- A drone's folded arm, a 50 mm tube, lies in a plastic fork with an upper and a lower horn. This part covers a horn's tip, slows the tube as it swings in and keeps it from falling out until the arm is locked.
- Datum: the middle line of the fork's mouth. Each horn runs from 28.5 to 43.5 mm from it and is 18 mm thick.
- The horn's mouth face is a blunt ridge: from mid-thickness it falls back at 21° to both sides.
- The tube crosses the fork's plane 21° off square, leaning toward one horn.
- Once folded, the tube's axis crosses that plane 11 mm behind the horns' tips and 1.4 mm off the middle line, toward one horn.
- One design serves both horns.
- It must stay on through repeated folding, in sun, rain and crop chemicals.
- Needed: 3,200 a year.

Crossing at 21°, the 50 mm tube measures 50 / cos 21° = 53.6 mm in the fork's plane, or 26.8 mm to each side. The bare horns stand at 28.5 mm and would let it slip out.

The lip is a cap, closed at the horn's tip and 7 mm deep. Toward the mouth it swells to a 3 mm bead, 2 mm behind the tip, which stands 25.5 mm from the middle line. Each lip is thus squeezed by about 1.3 mm as the tube passes. Behind it, one lip springs back clear. The other, on the side toward which the tube settles, stays squeezed: 4 mm behind the horn's tip the tube still reaches 25.7 + 1.4 = 27.1 mm, and the lip stands at 26.1 mm. This 1 mm lasts as long as the arm is folded, and the rubber will take some set. Even if it lost the whole 1 mm, the tube would have 2 x 1.3 - 1 = 1.6 mm to squeeze past on its way out. The bead slopes off both ways, so the tube can enter and leave. Its face follows the horn's 21° ridge, so the tube meets it along a line rather than at a corner.

The other walls are about 2 mm. The cavity is 0.2 mm smaller than the horn on every side and grips by stretch. The section is symmetrical about mid-thickness, so the cap turns over for the other horn. EPDM stands sun, water and spray mixed with water. Oils and the solvents in some concentrates swell it, so these must be washed off, and a swollen lip replaced. Compression moulding, parted at the open end, needs only a simple tool.

Stretch alone does not keep the cap on. It is 0.4 mm in 15 to 18 mm, or about 2.5 %. In rubber of about 4 MPa, a wall of 2.2 x 7 mm then pulls with 1.5 N and presses on the horn with about 9 N all round, which at a friction of 0.5 holds 4.5 N. The leaving tube bears with some 50 N on the bead's back slope, 1.5 mm in 5, and would push an unglued cap off with about 15 N; the horn's friction under the bead only balances the tube's drag. Each cap is therefore glued to its horn, tip and walls, with a cyanoacrylate for rubber before the arm is first folded; both are first wiped free of grease and mould release. On the tip's 240 mm² alone, 15 N is only 0.06 MPa. A lip due for replacement is cut off, and the horn scraped clean for the next.

The part in build123d (millimetres):

```python
"""Fork lip."""

import math
from build123d import *

FORK_T = 18
MOUTH_R = 28.5
HORN = 43.5
ASLANT = 21
LIP_L, LIP_WALL, LIP_BEAD, LIP_GRIP = 7, 2, 3, 0.2  # rubber lips on the horns brake the folding tube and close the mouth behind it
X = Vector(1, 0, 0)


def tan(degrees):
    return math.tan(math.radians(degrees))


def outline(points, plane=Plane.XY, radius=0):
    with BuildSketch(plane) as sketch:
        with BuildLine():
            Polyline(*points, close=True)
        make_face()
        if radius:
            fillet(sketch.vertices(), radius)
    return Sketch([f if f.normal_at().dot(plane.z_dir) > 0 else -f for f in sketch.sketch.faces()])


def horn_section(x, grow, bead=None):
    """Across a horn, from the middle of the mouth."""
    inner, side = MOUTH_R - (bead or grow), FORK_T / 2 + grow
    half = [(inner + side * tan(ASLANT), side), (HORN + grow, side)]
    return outline([(inner, 0), *half, *((y, -z) for y, z in half[::-1])], Plane.YZ.offset(x))


with BuildPart() as lip:
    loft([horn_section(x, LIP_WALL, bead) for x, bead in ((-LIP_L, LIP_WALL - 0.5), (-2, LIP_BEAD), (LIP_WALL, LIP_WALL))], ruled=True)
    extrude(horn_section(0, -LIP_GRIP), LIP_L, dir=-X, mode=Mode.SUBTRACT)  # glued to the horn; its stretch only holds the cap while the glue sets

result = lip.part
```
